An encoder's read head must stand 0.5 mm above its code ring, ±0.15 mm. Its seat is made level with the ring's face, but in a built joint the two differ by up to about 0.4 mm. Design the piece that sets the gap.

- The head is 11 mm wide. Measured from its screw line, its seat reaches 5.2 mm toward the ring, and the head 6.5 mm away from it.
- Two M2 screws stand on the screw line, 6.6 mm apart.
- Two 2 mm pegs, 2.5 mm long, stand 4 mm behind them, also 6.6 mm apart. They must still enter the seat and locate the head there.
- The ring's height is gauged in each joint before the head goes on.
- The joint is closed, with some grease mist.
- 18 000 a year, over all heights.

Machining each seat to suit would be slow. A choice of flat shims is quicker: the fitter gauges the ring and picks one. Steps of 0.1 mm, from 0.1 to 1.0, set the gap within 0.05 mm, a third of what is allowed. The nominal shim is 0.5 mm.

I cut them by laser from stainless 304 shim stock, which comes rolled to thickness and needs no coating that would change it, and tumble them to remove burrs, as a burr would tilt the head.

The outline is 9 x 11 mm with 1 mm corners, so it carries the head under screws and pegs. All four holes are Ø2.4. They clear the pegs, so the seat locates the head and the shim only spaces it. Even under the 1 mm shim the pegs enter the seat by 1.5 mm.

The part in build123d (millimetres):

```python
"""Reader shim. Cut in thicknesses from 0.1 to 1 by 0.1: each ring's face is gauged from its seat, and the shim chosen that gives the head its gap within 0.05."""

from build123d import *

CLEAR = {2: 2.4, 2.5: 2.9, 3: 3.4, 4: 4.5, 5: 5.5, 6: 6.6, 8: 9.0, 10: 11.0}
READ_GAP = 0.5
READER_W = 11
READER_NOSE = 2.5
READER_TAIL = 6.5
READER_SCREW, READER_PEG, READER_PITCH = (2, 6), (2, 2.5, 4), 6.6  # its pegs: diameter, length, behind the screws; both pairs stand so far apart


def reader_screw_places(seat=Location()):
    return [seat * Pos(0, side * READER_PITCH / 2) for side in (-1, 1)]


def reader_peg_places(seat=Location()):
    return reader_screw_places(seat * Pos(READER_PEG[2], 0))


with BuildPart() as shim:
    with BuildSketch():
        with Locations((READER_TAIL, 0)):
            RectangleRounded(READER_TAIL + READER_NOSE, READER_W, 1, align=(Align.MAX, Align.CENTER))
        with Locations(*reader_screw_places(), *reader_peg_places()):
            Circle(CLEAR[READER_SCREW[0]] / 2, mode=Mode.SUBTRACT)
    extrude(amount=READ_GAP)

result = shim.part
```
